A sealed wafer box has a removable door, 365 x 307 mm and 25 mm deep, whose body must hold 30 mbar, or 336 N, on four sliding bolts 44 x 3.5 mm that leave its top and bottom edges 129 mm each side of the middle, 8.5 mm in from the outer face. Between this body and a screwed-on outer cover work two cams on axes at ±129 mm, with 23 mm bores and stop lugs at 17 mm radius, turned 90° with up to 1.7 N m, and four bolt arms 22 mm wide. On the wafer side it carries a rubber seal with a bead 2.4 mm wide, 10.1 mm in from the edge, and a wafer retainer 111 x 264 mm that pushes back with 75 N and has two keels 1.8 mm thick, at ±50.4 mm, reaching to 6.9 mm from the outer face; 30,000 a year, washed at 60 °C. Eight snap-in guides, 7.5 mm in from the outer face, centre the door in the box's mouth; they sit at ±125 mm on its sides and ±158 mm on its top and bottom edges. Twelve 2.9 x 9.5 mm screws hold the cover, four pins in 3 mm holes at ±38 and ±126.8 mm hold the retainer, and a leaf spring between two posts holds each cam at both ends of its turn. Two lugs on the box's sill, 75 mm to one side of the middle, keep the door from going in upside down.

This is a tray: a 2.8 mm panel on the wafer side, a rim, and the latches in the space behind. Injection moulding in PC gives panel, rim, bearings and the arms' guides in one piece, with slides only for the holes in the rim.

- **Recess:** the retainer sits in a recess 112 x 265 mm whose floor is 6.8 mm from the outer face. Its walls, 17 to 18 mm deep, also stiffen the panel against the 336 N.
- **Keels:** six slotted ribs a side hold each keel upright under the wafers' push.
- **Bolts:** each takes 84 N from the pressure. On the slot's edge that is 84 / (44 x 2.7) = 0.7 MPa.
- **Latches:** a ring 22.7 mm across carries each cam. The stops take 1,700 / 17 = 100 N, so they are ribs set end on to the lug. Guides leave the arms 0.3 mm a side.
- **Seal:** the groove is 2.2 mm wide, so the 2.4 mm bead stays in by friction.

The part in CadQuery (millimetres):

```python
"""Door chassis."""

from math import radians, tan
import cadquery as cq

DRAFT = 0.6
SLOPE = tan(radians(DRAFT))
PEG_D, PRESS = 3, 0.1  # moulded pegs, and how far their ribs are crushed
SMALL_BOSS = 6.2
SMALL_PILOT = 2.3
ROOT = 1.5  # radius in the inside corners of walls
DOOR_W, DOOR_H, DOOR_R, DOOR_T, DOOR_WALL = 365, 307, 20, 25, 2.8
SKIN = DOOR_T - DOOR_WALL
KEY_X = 129
RECESS_W, RECESS_H, RECESS_Z, BEVEL_W = 112, 265, 6.8, 136
STEP_W, STEP_H, STEP_Z = 54, 226, 16  # steps in the rim's bevel
NOTCH_X, NOTCH_W, NOTCH_Z, NOTCH_AT = 75, 12, 15, 2.4  # a notch for lugs on the sill: the door goes in one way up only
LEDGE = 22.5
PANEL_AT = 13
GROOVE_AT = 10.1
GROOVE_W = 2.2
GROOVE_H = 4.5
GUIDE_X, GUIDE_Y, GUIDE_Z, GUIDE_PAD = 158, 125, 7.5, (11, 4.6, 0.8)
GUIDE_FLAT = 4
GUIDE_LEGS = 6.4
GUIDE_LEG_W = 2.6
RETAINER_Z = 13
RETAINER_T = 1.8
RETAINER_PIN = (38, 126.8)
BAR_X = 46
END_Y = 130
END_T = 1.5
KEEL_X = 50.4
SADDLES = (15, 45, 75)
SADDLE_TOE = 5
KEY_AT = 20
TURN = 90
JOURNAL_R = 11.5
STOP_R, STOP_L, LUG_W, LUG_ANGLE = 17, 8, 3, 135
ARM_Z, ARM_T, ARM_W, BOLT_W, ARM_GUIDES = 8.5, 3.5, 22, 44, (-108, -55, 55, 108)
DETENT_X = 16.5
DETENT_SPAN = 34
DETENT_T = 1.3
DETENT_H = 6
POST_SEAT = 13
POSTS = [(x, y) for x in (-32, 32) for y in (-125, 125)] + [(-32, -45), (32, 45)]
DOWEL_D, DOWEL_Y = 5, 125  # a dowel in the door's middle and a peg above it locate the cover


def mirrored(half):
    """Points of a right half, closed by the left one."""
    return [*half, *[(-x, *rest) for x, *rest in reversed(half)]]


def polygon(points, plane="XY"):
    """A closed outline on a plane; a third number rounds that corner."""
    work = cq.Workplane(plane)
    corners = [work.plane.toWorldCoords((at[0], at[1])) for at in points]
    face = cq.Face.makeFromWires(cq.Wire.makePolygon(corners, close=True))
    for corner, at in zip(corners, points):
        if len(at) == 3:
            nearest = min(face.Vertices(), key=lambda v: (v.Center() - corner).Length)
            face = face.fillet2D(at[2], [nearest])
    return work.newObject([face.outerWire()]).toPending()


def turned(points):
    """A section (r, z) revolved about Z."""
    return polygon(points, "XZ").revolve(360, (0, 0, 0), (0, 1, 0))


def peg(d, z0, z1):
    """A drafted peg with its root at z0. Four sharp ribs crush in a peg_hole of the same d, and so don't split it."""
    r, neck = (d + PRESS) / 2, z1 - 0.8 * (1 if z1 > z0 else -1)
    plane = cq.Plane((0, 0, z0), (1, 0, 0), (0, 0, z1 - z0))
    ribs = cq.Workplane(plane).polygon(4, 2 * (r + 0.06)).extrude(abs(z1 - z0), taper=DRAFT)
    core = cq.Workplane(plane).circle(r - 0.25).extrude(abs(z1 - z0), taper=DRAFT)
    return ribs.union(core).intersect(
        turned([(0, z0), (r, z0), (r - abs(neck - z0) * SLOPE, neck), (r - 0.5, z1), (0, z1)])
    )


def peg_hole(d, z0, z1):
    """A drafted hole, d across at its mouth z0."""
    return boss(d - 2 * abs(z1 - z0) * SLOPE, z0, z1)


def boss(d, z0, z1):
    """A drafted round boss or core pin from z0, d across at its free end z1."""
    return turned([(0, z0), (d / 2 + abs(z1 - z0) * SLOPE, z0), (d / 2, z1), (0, z1)])


def rib(a, b, thick, z0, z1):
    """A drafted wall from a to b, with its root at z0."""
    a, b = cq.Vector(a), cq.Vector(b)
    plane = cq.Plane((a + b) * 0.5 + cq.Vector(0, 0, z0), b - a, (0, 0, z1 - z0))
    return cq.Workplane(plane).rect((b - a).Length, thick).extrude(abs(z1 - z0), taper=DRAFT)


def half_turn(part):
    return part.rotate((0, 0, 0), (0, 0, 1), 180)


def door_outline(inset=0):
    x, y, r = DOOR_W / 2 - inset, DOOR_H / 2 - inset, DOOR_R - inset
    return polygon([(x, y, r), (-x, y, r), (-x, -y, r), (x, -y, r)])


def round_door(section):
    """A section (in from the door's edge, Z) swept round the door."""
    profile = polygon([(DOOR_W / 2 - at, *rest) for at, *rest in section], "XZ")
    return profile.sweep(door_outline(), transition="transformed")


def rim_at(z):
    """How far the drafted rim lies inside the door's edge."""
    return z * 0.015


def guide_arch(play=0):
    """A guide's pad: a strip whose ends dip into the rim, as ramps."""
    long, wide, high = GUIDE_PAD
    strip = mirrored([(GUIDE_FLAT / 2, high), (long, -1.4), (long, -2.3), (GUIDE_FLAT / 2 - 0.4, 0)])
    slot = cq.Workplane("XY").slot2D(long + play, wide + play).extrude(2, both=True)
    return polygon(strip, "XZ").extrude(wide, both=True).intersect(slot)


def rim_holes():
    """Slots for the bolts, and holes and seats for the guides."""
    holes = (
        cq.Workplane("XY", origin=(0, 0, ARM_Z + ARM_T / 2))
        .rarray(2 * KEY_X, DOOR_H - 2, 2, 2)
        .box(BOLT_W + 0.7, 4, ARM_T + 0.3)
    )
    guide = rib((-GUIDE_LEGS / 2 - 0.06, 0), (GUIDE_LEGS / 2 + 0.06, 0), GUIDE_LEG_W + 0.2, 0.2, -3).union(guide_arch(0.2))
    for plane in GUIDES:
        holes = holes.union(cq.Workplane(obj=guide.val().moved(plane.location)))
    return holes


def recess(grow, top):
    """The recess for the retainer, grown by a wall."""
    return (
        rib((-RECESS_W / 2 - grow, 0), (RECESS_W / 2 + grow, 0), RECESS_H + 2 * grow, top, RECESS_Z - grow)
        .faces("<Z").edges().fillet(ROOT + grow / 2)
    )


def make_latch():
    """The latch's mounts, about the cam's axis."""
    latch = turned([(JOURNAL_R - 2.2, SKIN), (JOURNAL_R - 0.15, SKIN), (JOURNAL_R - 0.25, 16), (JOURNAL_R - 0.7, 15.5), (JOURNAL_R - 2.1, 15.5)])
    for angle, s in ((LUG_ANGLE, -1), (LUG_ANGLE + TURN, 1)):  # stops, end on to the cam's lug
        stop = rib((0, s * LUG_W / 2), (0, s * (LUG_W / 2 + STOP_L)), 2.4, SKIN, 14)
        latch = latch.union(stop.translate((STOP_R, 0, 0)).rotate((0, 0, 0), (0, 0, 1), angle))
    latch = latch.union(peg(PEG_D, SKIN, SKIN - DETENT_H - 1.5).translate((DETENT_X, -DETENT_SPAN / 2, 0)))
    latch = latch.union(boss(PEG_D, SKIN, 14).translate((DETENT_X + (DETENT_T + PEG_D) / 2 + 0.08, DETENT_SPAN / 2, 0)))
    for y in ARM_GUIDES:
        latch = latch.union(rib((-ARM_W / 2 - 5, y), (ARM_W / 2 + 5, y), 2.2, SKIN, 6))
        latch = latch.cut(rib((-ARM_W / 2 - 0.3, y), (ARM_W / 2 + 0.3, y), 4, 5, ARM_Z + ARM_T + 0.15))
    post = boss(SMALL_BOSS, SKIN, POST_SEAT).cut(boss(SMALL_PILOT, POST_SEAT, SKIN))
    for x, y in POSTS:
        latch = latch.union(post.translate((x, y, 0)))
    return latch


def make_steps():
    """Steps in the rim's bevel."""
    steps = rib((DOOR_W / 2, -STEP_H / 2), (DOOR_W / 2, STEP_H / 2), 5.4, DOOR_T, STEP_Z)
    for x in (-KEY_X, KEY_X):
        steps = steps.union(rib((x - STEP_W / 2, DOOR_H / 2), (x + STEP_W / 2, DOOR_H / 2), 5.4, DOOR_T, STEP_Z))
    steps = steps.union(half_turn(steps))
    notch = rib((-NOTCH_W / 2, 0), (NOTCH_W / 2, 0), 2 * NOTCH_AT, DOOR_T, NOTCH_Z)
    return steps.union(notch.translate((NOTCH_X, -DOOR_H / 2, 0)))


def make_saddle():
    """It holds the retainer's keel upright against the wafers' push."""
    toe = [(BAR_X + 1, RETAINER_Z + 1), (BAR_X - 8, RETAINER_Z + 1), (BAR_X - 8, RETAINER_Z - 8)]
    return (
        rib((BAR_X - SADDLE_TOE, 0), (RECESS_W / 2 + 1, 0), 2.2, RECESS_Z, RETAINER_Z)
        .cut(polygon(toe, "XZ").extrude(2, both=True))
        .cut(rib((KEEL_X, -2), (KEEL_X, 2), RETAINER_T, RETAINER_Z, RECESS_Z))
    )


def make_door_chassis():
    g0, g1 = GROOVE_AT - GROOVE_W / 2, GROOVE_AT + GROOVE_W / 2
    outside = [(0, 0), (rim_at(14), 14), (4, LEDGE), (PANEL_AT, LEDGE), (PANEL_AT + 0.05, DOOR_T), (16, DOOR_T)]
    inside = [(16, SKIN), (15, SKIN, ROOT), (g1 + 2.1, 20, ROOT), (g1 + 2, 15.8, 1), (g0 - 2, 15.8, 1), (g0 - 2.1, 19.5, 0.6), (5.5, 19.5, 0.6), (2.9, 13.4), (2.7, 0)]
    rim = round_door(outside + inside)

    # the skin, with the recess's walls rooted in it
    x, y = RECESS_W / 2 + DOOR_WALL + 1, RECESS_H / 2 + DOOR_WALL + 1
    panel = (
        door_outline(16).extrude(DOOR_WALL).translate((0, 0, SKIN))
        .union(recess(DOOR_WALL, SKIN))
        .edges(cq.selectors.BoxSelector((-x, -y, SKIN - 0.1), (x, y, SKIN + 0.1), boundingbox=True))
        .fillet(ROOT)
    )
    bevel = mirrored([(RECESS_W / 2, DOOR_T - 1.2), (BEVEL_W / 2, DOOR_T)])
    door = (
        rim.union(panel)
        .cut(recess(0, DOOR_T))
        .cut(polygon(bevel, "XZ").extrude(RECESS_H / 2, both=True))
    )

    saddle = make_saddle()
    for y in SADDLES:
        for s in (1, -1):
            right = saddle.translate((0, s * y, 0))
            door = door.union(right).union(half_turn(right))

    pin_boss = boss(8.4, RECESS_Z, RETAINER_Z)
    pin_hole = peg_hole(PEG_D, RETAINER_Z, RECESS_Z)
    for sx in (-1, 1):
        for sy in (-1, 1):
            at = (sx * RETAINER_PIN[0], sy * RETAINER_PIN[1], 0)
            door = door.union(pin_boss.translate(at)).cut(pin_hole.translate(at))

    door = door.union(rib((KEY_AT, -RECESS_H / 2 - 1), (KEY_AT, -END_Y - END_T / 2 - 0.3), 2, RECESS_Z, RETAINER_Z + RETAINER_T))  # keys the retainer
    door = door.union(boss(DOWEL_D, RECESS_Z - DOOR_WALL, 0))
    door = door.union(boss(PEG_D, RECESS_Z - DOOR_WALL, 0.3).translate((0, DOWEL_Y, 0)))
    door = door.cut(make_steps()).cut(rim_holes())

    latch = make_latch().translate((KEY_X, 0, 0))
    door = door.union(latch).union(half_turn(latch))
    return door.cut(round_door([(g0, LEDGE), (g0 + 0.05, LEDGE - GROOVE_H), (g1 - 0.05, LEDGE - GROOVE_H), (g1, LEDGE)]))


GUIDES = [cq.Plane(at + cq.Vector(0, 0, GUIDE_Z) - out * rim_at(GUIDE_Z), out * -rim_at(1) + cq.Vector(0, 0, 1), out + cq.Vector(0, 0, rim_at(1)))
          for s in (1, -1) for t in (1, -1)
          for at, out in ((cq.Vector(s * DOOR_W / 2, t * GUIDE_Y, 0), cq.Vector(s, 0, 0)), (cq.Vector(s * GUIDE_X, t * DOOR_H / 2, 0), cq.Vector(0, t, 0)))]

result = make_door_chassis()
```
